Design the seat for a 58 kg single-cylinder diesel in a tracked mower, built 200 times a year. The engine has four M10 tapped feet at ±60 mm across and ±80 mm lengthwise from the seat's centre. Its bolts can only come from below, through openings in the chassis floor.

The seat's top must lie 74 mm above that floor, and chassis walls stand 245 mm to each side of the centre. Allow for shocks of five times the engine's weight, 2.85 kN, along with steady vibration at 60 Hz. A 17 mm cable runs lengthwise over the seat 222 mm left of the centre and is held by two clips, whose M4 screws stand 17 mm nearer the centre.

The bed has to bridge 490 mm between the walls and leave room for a spanner beneath the engine. A folded channel, open downward, does both in one piece. It is laser-cut from 5 mm S235, 220 mm long over its legs, and the legs reach down 74 mm to stand on the floor. Floor and walls are welded to it.

Taken as a beam between the walls alone, a central 2.85 kN gives 2,850 × 0.49 / 4 = 350 N·m. The channel's section modulus is about 15,000 mm³ at the legs' lower edges, so the stress is 23 MPa. That leaves plenty for fatigue at the welds.

The four holes are 11 mm, which lets the M10 bolts find the engine's threads after welding. Two M4 threads at 80 mm before and behind the centre take the cable's clips.

The part in CadQuery (millimetres):

```python
"""Engine bed."""

import cadquery as cq

SIDES = (1, -1)  # right, left
CLEAR = {3: 3.4, 4: 4.5, 6: 6.6, 8: 9, 10: 11, 12: 13.5, 20: 21}
HALF = 250
SIDE_T = 5
SHEET_T = 3
INSIDE = HALF - SIDE_T
BELLY_Z = 133
FLOOR_Z = BELLY_Z + SHEET_T
BED_Z, BED_L, BED_T, CLIP_SCREWS = 210, 220, 5, [(-205, s * 80) for s in SIDES]
FEET = [(a * 60, b * 80) for a in SIDES for b in SIDES]  # tapped; their bolts go in from below


def block(width, top, r):
    """A block from the floor up to top, its upper long edges rounded."""
    return (
        cq.Workplane("XY", origin=(0, 0, drop))
        .box(2 * INSIDE, width, top - drop, centered=(True, True, False))
        .edges("|X and >Z")
        .fillet(r)
    )


drop = FLOOR_Z - BED_Z
bed = (
    block(BED_L, 0, 2 * BED_T)
    .cut(block(BED_L - 2 * BED_T, -BED_T, BED_T))
    .faces(">Z")
    .workplane(origin=(0, 0, 0))
    .pushPoints(FEET)
    .hole(CLEAR[10])
    .faces(">Z")
    .workplane(origin=(0, 0, 0))
    .pushPoints(CLIP_SCREWS)
    .hole(4)
)

result = bed
```
